- Seals the lid of a stainless terminal box to IP66 in a heater for hazardous areas.
- Below: a flat rim, 119 x 137 mm, with an 86 x 110 mm opening whose corners have a 4 mm radius. Datum: the centre of that opening.
- Above: the flat underside of a 1.5 mm sheet lid.
- Four spacers, 8 mm in diameter, stand at x ±53, z ±62 and hold lid and rim 4 mm apart. The lid screws pass through them and aren't sealed, so the sealing line must run inside them.
- The lid comes off for service, and the seal should stay with it.
- Salt air, up to 40 °C around the box. 1,000 a year.

A thin sheet lid on four screws can't press hard on a seal, so the material has to be soft. Closed-cell silicone sponge closes under a light load and springs back after service. An adhesive face keeps it on the lid.

With the gap fixed at 4 mm, a 6 mm thickness gives a squeeze of one third: enough to take up an uneven lid without crushing the cells.

The ring follows the opening, 86 x 110 mm, and is 104 x 128 mm outside. That makes a web 9 mm wide, wider than it is thick, so it doesn't roll over. Square outer corners would run into the spacers; a 16 mm radius clears them by 2 mm and still leaves nearly 8 mm of web.

One stroke of a steel-rule die cuts the whole ring, with no joint to leak.

The part in build123d (millimetres):

```python
"""Lid gasket."""

from build123d import *

BOX_W = 94
BOX_H = 118
BOX_T = 2
RIM_R = 4
MOUTH_W, MOUTH_H = BOX_W - 4 * BOX_T, BOX_H - 4 * BOX_T
GASKET_W, GASKET_H, GASKET_R, GASKET_T = 104, 128, 16, 6  # it runs inside the screws

with BuildPart() as gasket:
    with BuildSketch():
        RectangleRounded(GASKET_W, GASKET_H, GASKET_R)
        RectangleRounded(MOUTH_W, MOUTH_H, RIM_R, mode=Mode.SUBTRACT)
    extrude(amount=GASKET_T)

result = gasket.part
```
